A small tracked rover runs on steel foil belts, and this part is the grouser that bites into dust and rock. 72 are needed a year.

- It sits across the outside of a foil 0.12 mm thick, which bends round wheels of 24.2 mm radius.
- Measured from the belt's centre line, the foil has two 1.8 mm holes at ±9 mm. M1.6 x 4 cap screws (head 3 mm across, 1.6 high) go through them into nuts 1.3 mm thick inside the belt.
- Fixed seals stand 1.9 mm above the foil along both edges, 38.0 mm apart. The part passes between them.
- Worst load: the track's full pull of 58 N along the belt, at the tip.
- The screw heads must not touch the ground before the part does.
- The rover carries all of them, so mass counts.

The cleat has to grip, stay on a bending foil and weigh little. It is a tapered bar milled from 7075, 37.6 mm long, which leaves 0.2 mm to each seal. At about 1.5 g apiece, a rover's 36 weigh some 55 g; steel would nearly triple that.

The base is only 4.6 mm wide. On the wheel the foil drops just 0.11 mm away from its edges, so the screws hardly strain the foil. The flanks taper to a 0.6 mm tip at 6.3 mm height.

Two notches, 4.2 mm long, go down to a 2.5 mm floor. There the taper is 3.0 mm wide, just enough for the screw's head, whose top lies 2.2 mm below the tip. The M1.6 x 4 screw then reaches right through its nut.

58 N at the tip tilts the cleat with 365 N mm. About the base's edge that is some 80 N a screw, or roughly 60 MPa.

The model, in CadQuery:

```python
"""Cleat."""

import cadquery as cq

CLEAT_L, CLEAT_BASE, CLEAT_TIP, CLEAT_H = 37.6, 4.6, 0.6, 6.3
CLEAT_SCREW, CLEAT_NOTCH, CLEAT_FLOOR = 9, 4.2, 2.5
CLEARANCE = {1.6: 1.8, 2: 2.2, 3: 3.2}

CLEAT_SECTION = [(-CLEAT_BASE / 2, 0), (CLEAT_BASE / 2, 0), (CLEAT_TIP / 2, CLEAT_H), (-CLEAT_TIP / 2, CLEAT_H)]
CLEAT_HOLES = [(i * CLEAT_SCREW, 0) for i in (-1, 1)]

cleat = (
    cq.Workplane("YZ")
    .polyline(CLEAT_SECTION)
    .close()
    .extrude(CLEAT_L / 2, both=True)
    .copyWorkplane(cq.Workplane("XY", origin=(0, 0, CLEAT_FLOOR)))
    .pushPoints(CLEAT_HOLES)
    .rect(CLEAT_NOTCH, CLEAT_BASE)
    .cutBlind(CLEAT_H - CLEAT_FLOOR)
    .pushPoints(CLEAT_HOLES)
    .hole(CLEARANCE[1.6], CLEAT_FLOOR)
)

result = cleat
```
